Hinged to a neck bow on the player's chest, this part holds a harmonica, 20 mm thick and up to 120 mm long, about 160 mm from the pivot axis, where the mouth pushes it with 5 N. Its pivots bear on the bow's eyes at 92 mm either side of the middle, on M4 screws with 12 mm washers; folded, it lies between the bow's legs. The fixed jaw carries a soft sleeve, 6 mm outside; a sprung bar slides toward it on 3.3 mm wide slots, open outward with bottoms 121 mm apart, and the two springs, up to 19 N each, push back on loose washers of 3.2 mm bore that must be stopped 58 mm from the jaw's axis. Sleeve, bar, springs and washers go on once the part is bent and finished; sweat is usual, and 60,000 are made a year.

One 3 mm S355 wire, bent on a CNC bender and zinc plated, makes pivots, arms, guides and jaw. At the full 172 mm lever to the jaw, the mouth's push gives 5 x 172 / 2 / 2.65 = 162 MPa in each arm, under half of yield.

The arms run 63 mm from the pivots, then crank inward to guide legs 125 mm apart, leaning 18° toward the player. That leaves 0.5 mm between each leg and its slot bottom. The corner bends still leave 121.2 mm beside the sleeve for the longest harmonica.

Two ears pinched from each leg stop the spring washers. They span 4.7 mm against the 3.2 mm bore and point in line with the mouth's push, which keeps the leg's bending strength there. They are pinched only when the loose parts are on, since neither the washers nor the bar's 3.3 mm slots would pass them. The ends stay open as hooks until the loose parts are on, then close to 4.3 mm eyes.

CAD program (CadQuery, mm):

```python
"""Harmonica frame."""

import math

import cadquery as cq

WIRE = 3
BEND_R = 4.5
EYE_R = 3.65  # its bore of 4.3 is the close clearance hole for M4
EYE_WRAP = 213  # closed to a teardrop, which keeps the screw captive
EYE_TAIL = 6
END_CHAMFER = 0.3
BOW_SPAN = 187
ARM = 63
KINK = 18  # the clamp leans toward the player, side view
CRANK = 29
GUIDE = 81
GUIDE_SPAN = 125  # takes a harmonica 120 long, clear of the corners
LUG_SPAN, LUG_LENGTH, LUG_T, LUG_CORE = 4.7, 2, 0.7, 1.8  # ears pinched out of each leg, in line with the mouth's push
SLEEVE_D = 6
BAR_T = 1.2
HEM_R = 1.8
SPRING_FITTED = 48
WASHER_T = 1
BOW_X = BOW_SPAN / 2
ARM_X = BOW_X - WIRE
CLAMP = cq.Plane(cq.Location((0, -ARM, -EYE_R), (1, 0, 0), KINK))
GUIDE_X = GUIDE_SPAN / 2
JAW_Y = -CRANK - GUIDE
BAR_Y = JAW_Y + SLEEVE_D / 2 + BAR_T
TAB_Y = BAR_Y + 2 * HEM_R + BAR_T
SEAT_Y = TAB_Y + SPRING_FITTED
LUG_Y = SEAT_Y + WASHER_T + LUG_LENGTH / 2


def eye_points(x):
    """Start, middle and end of an eye's curl round the X axis, then the tip of its tail."""
    start, middle, end = (
        cq.Vector(x, EYE_R * math.cos(a), EYE_R * math.sin(a))
        for a in (math.radians(wrap - 90) for wrap in (0, EYE_WRAP / 2, EYE_WRAP))
    )
    a = math.radians(EYE_WRAP - 90)
    tip = end + cq.Vector(0, -math.sin(a), math.cos(a)) * EYE_TAIL
    return start, middle, end, tip


def frame_path():
    corners = [(ARM_X, 0), (GUIDE_X, -CRANK), (GUIDE_X, JAW_Y)]
    right = [cq.Vector(ARM_X, 0, -EYE_R), *(CLAMP.toWorldCoords(c) for c in corners)]
    left = [cq.Vector(-p.x, p.y, p.z) for p in right]
    middle = cq.Wire.makePolygon([*left, *reversed(right)]).fillet(BEND_R)
    start_l, mid_l, end_l, tip_l = eye_points(-ARM_X)
    start_r, mid_r, end_r, tip_r = eye_points(ARM_X)
    return cq.Wire.assembleEdges(
        [
            cq.Edge.makeLine(tip_l, end_l),
            cq.Edge.makeThreePointArc(end_l, mid_l, start_l),
            *middle,
            cq.Edge.makeThreePointArc(start_r, mid_r, end_r),
            cq.Edge.makeLine(end_r, tip_r),
        ]
    )


_, _, curl_end, tail_tip = eye_points(-ARM_X)
wire = (
    cq.Workplane(cq.Plane(origin=tail_tip, xDir=(1, 0, 0), normal=curl_end - tail_tip))
    .circle(WIRE / 2)
    .sweep(frame_path())
    .faces("%PLANE")
    .edges()
    .chamfer(END_CHAMFER)
)

notch_z = (LUG_CORE + WIRE) / 2
notches = (
    cq.Workplane(CLAMP)
    .pushPoints([(x, LUG_Y, z) for x in (-GUIDE_X, GUIDE_X) for z in (-notch_z, notch_z)])
    .box(2 * WIRE, LUG_LENGTH, WIRE)
)
lugs = (
    cq.Workplane(CLAMP)
    .pushPoints([(-GUIDE_X, LUG_Y), (GUIDE_X, LUG_Y)])
    .box(LUG_T, LUG_LENGTH, LUG_SPAN)
    .edges("|X")
    .fillet(LUG_T / 2)
)

result = wire.cut(notches).union(lugs)
```
